- Joins the upper frame of a tracked mower to the track frame below it. Four a machine, 2,000 a year.
- Datum: the outer face of the frame's side rail, and the top face of the foot on the track frame.
- The rail is a 50.8 mm square tube with 5 mm corners. Its underside is 202.6 mm above the foot.
- The foot is a level, flat-topped tube, 38.1 mm wide along the machine. It reaches from 38.6 to 94.6 mm outboard of the rail's face, and has a drain hole in its top 63 mm outboard.
- From 120 mm above the foot upward, a moving track passes 74 mm outboard of the rail's face.
- Loads at the rail's mid-height, shocks included: 1.5 kN down, or 1.1 kN sideways.
- Outdoors, wet; no water may be trapped.

The foot lies further out than the rail, so the post must lean. At 16 degrees it stands wholly on the foot and reaches the rail well clear of the track. I use 38.1 mm square S235 tube with a 2.8 mm wall, as wide as the foot.

The sideways load decides the section: 1.1 kN × 228 mm is 250 N m at the foot, and a section modulus of about 4.0 cm³ gives 62 MPa.

The lower end is sawn on the slant to sit flat. At the top, a milled notch takes the rail's lower outer corner. The rail rests on a ledge about 16 mm wide and also bears against an upright face, so the weld doesn't carry the weight alone and the joint locates itself in the jig. The notch's inner corner has a 4.8 mm radius, which clears the rail's 5 mm corner. The top stays open, and water runs out through the foot's drain.

The part in CadQuery (millimetres):

```python
"""Post."""

from math import cos, radians, sin, tan
import cadquery as cq

WALL, TUBE_R = 2.8, 5  # wall of all frame tubes
BEAM_TOP = 192
BEAM_NECK = 12
RAIL, RAIL_Y, RAIL_Z = 50.8, 370, 408
POST, POST_LEAN, POST_TOP = 38.1, 16, (408, 422)  # POST_TOP: y and z of its outer top edge; all y count from the machine's middle, all z from the ground
NOTCH_CUTTER = 9.525
FOOT_TOP = BEAM_TOP - BEAM_NECK


def rounded_bar(w, h, r, bottom, length):
    return (
        cq.Workplane("XY", origin=(0, 0, bottom))
        .rect(w, h)
        .extrude(length)
        .edges("|Z")
        .fillet(r)
    )


POST_L = (POST_TOP[1] - FOOT_TOP) / cos(radians(POST_LEAN))
POST_Y = POST_TOP[0] + POST_L * sin(radians(POST_LEAN)) - POST / 2 / cos(radians(POST_LEAN))
POST_PLACE = cq.Location((0, POST_Y, FOOT_TOP), (1, 0, 0), POST_LEAN)
POST_END = POST_L - POST / 2 * tan(radians(POST_LEAN))


def make_post():
    """Drawn upright: z runs up the post's own axis, and y points outboard. In place it leans in by 16 degrees.

    The origin is where the axis meets the foot's top, 62 mm outboard of the rail's face. The notch takes the rail's lower outer corner.
    """
    level = POST_PLACE.inverse
    length = POST + POST_END
    bore = POST - 2 * WALL
    post = rounded_bar(POST, POST, TUBE_R, -POST, length).cut(
        rounded_bar(bore, bore, TUBE_R - WALL, -POST, length)
    )
    foot = (
        cq.Workplane("XY", origin=(0, POST_Y, FOOT_TOP))
        .rect(2 * POST, 3 * POST)
        .extrude(-2 * POST)
    )
    notch = (
        cq.Workplane("XY", origin=(0, RAIL_Y - RAIL / 2, RAIL_Z + RAIL / 2))
        .box(2 * POST, 2 * RAIL, 2 * RAIL)
        .edges("|X")
        .fillet(NOTCH_CUTTER / 2)
    )
    return post.cut(foot.val().moved(level)).cut(notch.val().moved(level))


result = make_post()
```
